Inside a serving robot, two sheet shelves carry the electronics between four upright steel posts. This part joins a left and a right post and bears one end of a shelf. 400 are needed a year.

- Posts: 25 mm square tube with 3 mm outer corner radii, inner faces 175 mm apart.
- Shelf: 2 mm aluminium, flat on top of the part, held by two M4 screws 55 mm either side of the middle. They are driven from above, with no access for a nut below.
- Load: half of a 2 kg shelf, and a 50 N push on the body covers that reaches the shelf level, fore or aft.
- One of these screws also ties the frame to battery minus, so its thread must make bare metal contact.
- The frame is coated after it is joined.

This is a short tie that must hold a thread and weld to steel posts, so it is a flat bar of S235, laser-cut to 175 × 18 × 5 mm.

The 18 mm width lies inside the 19 mm flat between the posts' rounded corners, so the bar's whole end meets a flat face. The 5 mm thickness gives an M4 screw seven turns of thread, which does away with nuts that nobody could reach. Strength isn't in question: 50 N level at mid-span bends the bar across its 18 mm width at about 8 MPa.

The bar is cut without its two holes. They are drilled 3.3 mm and tapped after welding, in a jig, so that weld shrinkage doesn't shift them against the shelf. They are plugged while the frame is coated. That keeps the threads clean and gives the earth screw its bare metal.

The part in OpenSCAD (millimetres):

```openscad
// Shelf bar.

$fn = 96;

eps = 0.01;

SIDES = [1, -1];  // left, right

TUBE = 25;
POST_Y = 100;
FLAT_T = 5;
SHELF_SCREW_Y = 55;

// Each point on the left, then on the right.
function pairs(points) = [for (p = points, side = SIDES) [p[0], side * p[1]]];

// Upright holes right through a piece.
module holes(points, d, thickness) {
    for (p = points)
        translate([p[0], p[1], -eps])
            cylinder(d = d, h = thickness + 2 * eps);
}

// A plate with rounded corners.
module flat(length, width, thickness, radius) {
    linear_extrude(thickness)
        offset(r = radius)
            square([length - 2 * radius, width - 2 * radius], center = true);
}

SHELF_BAR_HOLES = pairs([[0, SHELF_SCREW_Y]]);

difference() {
    flat(18, 2 * POST_Y - TUBE, FLAT_T, 1);
    holes(SHELF_BAR_HOLES, 4, FLAT_T);
}
```
